Fingers must not get between belt and frame at the ends of a conveyor. One guard closes each end, so we need 120 a year.

Measured from the lower edge of the side rails' ends, inward and up:
- Rails: 80 high, 40 wide, inner faces 260 apart. Slots for M6 nuts run along their undersides, 150 either side of the middle.
- Belt on its roller: 250 wide, outer radius 33, centre 50 in and 46 up.
- At one end the roller is moved up to 12 outward as the belt stretches.

Trays cross the infeed end at the belt's top, 79 up, and must not catch. Close the end and the underside of the roller. The gap at the upper edge may be 5 mm at most, also after the belt is tightened. The only load is a hand. Use the same guard at both ends.

This is a cover with three faces and two narrow side flanges, so I laser-cut and fold it from 1.52 mm stainless 304.

The lower flange reaches 88 mm inward under both rails. The belt's far side is at 50 + 33 = 83, so the roller is covered from below. The upright closes the end over 259 of the 260 mm between the rails.

At the top a lip turns inward to 28 mm. Its lower edge is 37.2 mm from the roller's centre, which leaves a gap of 4.2 mm to the belt. The lip's top is at 77.5, or 1.5 below the belt, so trays pass over it. I cut the lip to 259 mm to fit between the rails with 0.5 play at each side.

Four slots, 18.6 x 6.6 mm, take the M6 screws. They let the guard move 12 mm outward with the roller and keep the same gap at the lip.

But the upright then stands 12 + 1.5 = 13.5 mm off the rails' ends. With a plain upright over the full 340 mm, a finger could get in there from either side, reach the belt 45 mm further in and be drawn under the lip. So I cut the upright to 259 mm like the lip, and fold a flange inward at each side, from 3 to 73 mm up and reaching 14 mm inward. With the guard fully out, these flanges still reach 14 - 12 = 2 mm in between the rails, and they stay 17 - 14 = 3 mm from the belt. The 3 mm left open above and below them are too low for a finger.

The part in OpenSCAD (millimetres):

```openscad
// Nip guard. Closes an end of the conveyor round its roller, with a lip that keeps fingers out of the nip; its origin is on the lower edge of the rails' ends, with x inward.

$fn = 96;
eps = 0.01;

SIDES = [-1, 1];
CLEAR = 6.6;  // hole for an M6 bolt
RAIL_Y = [398, 698];
RAIL_W = 40;
LANE_Y = (RAIL_Y[0] + RAIL_Y[1]) / 2;
LANE_W = RAIL_Y[1] - RAIL_Y[0] - RAIL_W;
LANE_OUT = LANE_W / 2 + RAIL_W;
IDLER_D = 17;
TAKE_UP = 20.5;

wall = 1.52;
long = 88;
high = 76;
lip = 28;
flange = 14;  // reach of the side flanges, which stay between the rails when the guard is fully out
play = 0.5;
bolts = [20, 60];
slide = TAKE_UP - IDLER_D / 2;
bend = LANE_W / 2 - play - 2 * wall;  // from the middle to where the side flanges' bends begin


function arc(centre, r, from, to, steps = $fn / 4) =
    [for (i = [0:steps])
        let (a = from + (to - from) * i / steps)
        centre + r * [cos(a), sin(a)]];


// The section of the sheet in (x, z), with bends of inside radius wall
module folded() {
    low = [0, wall];
    top = [0, high - wall];
    polygon(concat(
        [[long, -wall]],
        arc(low, 2 * wall, 270, 180),
        arc(top, 2 * wall, 180, 90),
        [[lip, high + wall], [lip, high]],
        arc(top, wall, 90, 180),
        arc(low, wall, 180, 270),
        [[long, 0]]
    ));
}


// The section of a side flange in (x, y), with its bend and a strip of the upright
module side_flange() {
    centre = [0, bend];
    polygon(concat(
        [[-2 * wall, bend - wall]],
        arc(centre, 2 * wall, 180, 90),
        [[flange, bend + 2 * wall], [flange, bend + wall]],
        arc(centre, wall, 90, 180),
        [[-wall, bend - wall]]
    ));
}


module slot(length, wide) {
    hull()
        for (side = SIDES)
            translate([side * (length - wide) / 2, 0])
                circle(d = wide);
}


// The side flanges keep fingers out when the upright stands off the rails' ends
for (side = SIDES)
    translate([0, 0, 2 * wall])
        linear_extrude(high - 4 * wall)
            mirror([0, side > 0 ? 0 : 1, 0])
                side_flange();


difference() {
    rotate([90, 0, 0])
        linear_extrude(2 * LANE_OUT, center = true)
            folded();

    // The upright ends where the side flanges' bends begin, and its own bends are relieved at the corners
    for (side = SIDES)
        translate([-2 * wall - eps, side > 0 ? bend - eps : -LANE_OUT - eps, -wall - eps])
            cube([3 * wall + eps, LANE_OUT - bend + 2 * eps, high + 2 * wall + 2 * eps]);

    // The lip fits between the rails
    for (side = SIDES)
        translate([-2 * wall - eps, side > 0 ? LANE_W / 2 - play : -LANE_OUT - eps, high - 2 * wall])
            cube([lip + 2 * wall + 2 * eps, RAIL_W + play + eps, 4 * wall]);

    // In these slots the guard follows the idler's take-up, so that its lip stays 4 from the belt
    for (x = bolts, y = RAIL_Y)
        translate([x + slide / 2, y - LANE_Y, -wall - eps])
            linear_extrude(wall + 2 * eps)
                slot(slide + CLEAR, CLEAR);
}
```
